Two kinds of shaft in a climbing robot's drive need something on their ends to keep a part from walking off. One part should serve both.

**Wheel axle**
- 30 mm shaft with a central M6 thread, 14 deep.
- The wheel's locking sleeve ends level with the shaft. If it slips, it must be caught.
- Six screw heads on the sleeve leave a 35 mm circle free and stand 6.5 proud. Nothing may stand out further.

**Bevel pinion, in grease**
- 20 mm bore. The shaft ends 1 mm inside the pinion's face and has an M6 thread, 16 deep.
- The mating gear's teeth come within 17.6 of the pinion's axis, and its hub lies 11 beyond the pinion's face.

Torque and tooth thrust are carried elsewhere; this only retains. The axle end meets salt water. 400 a year, two of each use per robot.

The tighter limit at each place sets the diameter. 34 mm clears the sleeve's screw heads by 0.5 and the gear's teeth by 0.6. It still overlaps the 30 mm sleeve bore by 2 all round and the pinion's bore by 7.

At 5 mm thick it stays below the 6.5 mm heads on the wheel and well short of the gear's hub. A countersink takes the M6 head flush, so the screw adds no height, and 1.6 mm of straight hole is left under it.

The axle end stands in salt water, so it is stainless 316, turned from bar in one setting. The outer corners have a 0.5 chamfer. Using the same piece on the pinion saves a second part.

The part in CadQuery (millimetres):

```python
"""End washer."""

import cadquery as cq

CLEARANCE = {3: 3.4, 4: 4.5, 5: 5.5, 6: 6.6, 8: 9, 10: 11, 12: 13.5}
FLUSH_HEAD = 2.24  # ISO 10642, in diameters
LEAD_IN = 0.5

WASHER_D = 34  # holds each pinion on its shaft, and catches a wheel whose sleeve has slipped
WASHER_T = 5

washer = (
    cq.Workplane("XY")
    .circle(WASHER_D / 2)
    .extrude(WASHER_T)
    .edges("%CIRCLE")
    .chamfer(LEAD_IN)
    .faces("<Z")
    .workplane(origin=(0, 0, 0))
    .cskHole(CLEARANCE[6], FLUSH_HEAD * 6, 90)
)

result = washer
```
